This piece hangs one drive wheel and its gearmotor on an indoor robot's chassis. The datum is the axle at the gearhead's face, with y up and z outboard.

- Gearhead: 80 mm square, its middle at y = 15. It has a 34 mm pilot round the shaft, 3 mm high, and four M6 threads at 45° on a 94 mm circle about its middle. The motor lies behind it.
- Chassis plate: underside at y = -35, ending at z = -11, with an 88 mm wide notch for the motor. M6 threads at x = ±58, z = -23 and -43.
- Wheel: 200 mm across; its tyre starts at z = 7 and its middle is at z = 27. Inside its rim it is hollow, 152 mm across, as far as z = 23, but for a 72 mm hub that starts at z = 11.

Worst load is 400 N upward near the tyre's outer edge, at z = 41, when the robot tips on to one side, and 16 N m of drive torque. Wheel, motor and bracket must come out downward as one, after a shift of 10 mm inboard that takes the wheel past the rim of the robot's shell. Dry rooms. We need 40 a year.

The tyre leaves 7 mm beside the gearhead, so the bracket must be thin there. I use 4 mm S235 sheet, laser-cut with one bend, which leaves 3 mm to the tyre.

The foot goes under the chassis plate. The wheel's load then presses its outer end against the plate, the screws hold up its inner end, and once four screws are removed the whole drive can be lowered 4 mm, slid 10 mm inboard and dropped out. The web then passes the plate's edge with 1 mm to spare. It is 140 mm wide, to bridge the 88 mm notch with 26 mm of bearing on each side, and 57 mm long to take both rows of screws.

At the plate's edge the load makes 400 × 52 = 20.8 N m. The plate holds the foot only beside the notch, so I count just 2 × 26 mm of its width. A 52 × 4 section has 139 mm³, so the stress is 150 MPa. The drive torque also presses one side up, with 16 / 0.114 = 140 N at the web, 13 mm out from the plate's edge. That is 1.8 N m on one side's 69 mm³, or 26 MPa more. Together they make 176 MPa, still below the yield of 235 MPa.

The web rises 60 mm above the axle, which leaves 8 mm over the upper gearhead holes. A 34.4 mm bore takes the pilot. The heads of the gearhead's M6 cap screws reach z = 10, 1 mm short of the hub, so no washers go under them. The inside bend radius equals the sheet's thickness. Zinc plating is enough indoors.

The model, in CadQuery:

```python
"""Wheel bracket. About the axle, on the gearhead's face; its foot lies under the chassis plate, and bridges the motor's notch."""

import cadquery as cq

WHEEL_D = 200
AXLE_Z = WHEEL_D / 2
LEFT, RIGHT = -1, 1
SIDES = (LEFT, RIGHT)
CLEAR = {2.5: 2.9, 3: 3.4, 4: 4.5, 5: 5.5, 6: 6.6, 8: 9}
CHASSIS_Z = 65
FRAME_T = 4
GEAR_OFFSET = 15
GEAR_PCD = 94
GEAR_PILOT = 34
WHEEL_BRACKET_W, WHEEL_BRACKET_FOOT, WHEEL_BRACKET_TOP, WHEEL_BRACKET_SCREWS = 140, 57, 60, 116

FOOT_UNDER = CHASSIS_Z - FRAME_T - AXLE_Z
BRACKET_FOOT_HOLES = [(s * WHEEL_BRACKET_SCREWS / 2, z) for s in SIDES for z in (-23, -43)]

t = FRAME_T
section = [
    (WHEEL_BRACKET_TOP, 0),
    (WHEEL_BRACKET_TOP, t),
    (FOOT_UNDER, t),
    (FOOT_UNDER, t - WHEEL_BRACKET_FOOT),
    (FOOT_UNDER + t, t - WHEEL_BRACKET_FOOT),
    (FOOT_UNDER + t, 0),
]

# Sheet bent square, with an inside radius of t
part = (
    cq.Workplane("YZ")
    .polyline(section)
    .close()
    .extrude(WHEEL_BRACKET_W / 2, both=True)
    .edges(cq.selectors.NearestToPointSelector((0, FOOT_UNDER + t, 0)))
    .fillet(t)
    .edges(cq.selectors.NearestToPointSelector((0, FOOT_UNDER, t)))
    .fillet(2 * t)
)

# Gearhead's pilot and screws
pilot = cq.Workplane("XY").circle((GEAR_PILOT + 0.4) / 2).extrude(t)
gear_holes = (
    cq.Workplane("XY", origin=(0, GEAR_OFFSET, 0))
    .polarArray(GEAR_PCD / 2, 45, 360, 4)
    .circle(CLEAR[6] / 2)
    .extrude(t)
)

# Screws up into the chassis plate
foot_holes = (
    cq.Workplane("XZ", origin=(0, FOOT_UNDER, 0))
    .pushPoints(BRACKET_FOOT_HOLES)
    .circle(CLEAR[6] / 2)
    .extrude(-t)
)

result = part.cut(pilot).cut(gear_holes).cut(foot_holes)
```
